Inside a welded box frame, a cross member must tie two upright webs 280 mm apart, just behind a large opening in the deck above. The base plate's top and the deck's underside are 99 mm apart; the deck is screwed to the webs and must also rest on this member. With the opening's edge as datum, the member may take up the 20 mm behind it. Sideways acceleration of the load on the deck racks the frame with about 0.9 kN, and an emergency stop against the shock absorbers with about 11 kN. The webs' top edges are milled flat after welding. One goes into each of 200 frames a year.

A flat plate set across the frame resists racking in its own plane, where it is stiffest. I laser-cut it from 8 mm S235, 280 mm wide and 99 mm high when finished, and weld it to both webs.

The deck has to bear on it and on both webs at once. Its top edge is therefore cut with 2 mm of stock and faced in the same pass as theirs, after welding and stress relief.

The load is small for such a plate, so two windows of 90 x 51 mm lighten the plate by about half a kilogram. They leave 24 mm strips at top and bottom, 30 mm at the sides and a 40 mm post in the middle. Through the windows 800 mm2 remain, where 0.9 kN makes a mean shear of 1.1 MPa and the emergency stop's 11 kN makes 14 MPa. In that stop the middle post takes about 6 kN, which bends it with 6 kN x 25.5 mm = 153 N m: 72 MPa in its section of 8 x 40 mm. The strips that hold the post's ends are narrower and take half of that moment on each side of it: 77 N m makes about 100 MPa in their section of 8 x 24 mm, still under half of the steel's yield strength of 235 MPa. Corners of 15 mm radius keep the stress from gathering there.

CAD program (CadQuery, mm):

```python
"""Kick rib, as finished. z points up from the base plate's top at z = 423; the opening's edge lies at x = 188, and the rib 6 to 14 mm behind it, toward -x."""

import cadquery as cq

PLATE_Z = (383, 413)
BASE_Z = (PLATE_Z[1], PLATE_Z[1] + 10)
KICK_HALF = 150
KICK_WEB_T = 10
KICK_INSIDE = KICK_HALF - KICK_WEB_T
DECK_Z = (522, 534)
KICK_RIB_X, KICK_RIB_T = 174, 8

height = DECK_Z[0] - BASE_Z[1]
plane = cq.Workplane("YZ", origin=(KICK_RIB_X, 0, (BASE_Z[1] + DECK_Z[0]) / 2))

window = (
    plane.center((20 + 110) / 2, 0)
    .rect(110 - 20, height - 2 * 24)
    .extrude(KICK_RIB_T)
    .edges("|X")
    .fillet(15)
)

result = (
    plane.rect(2 * KICK_INSIDE, height)
    .extrude(KICK_RIB_T)
    .cut(window)
    .cut(window.mirror("XZ"))
)
```
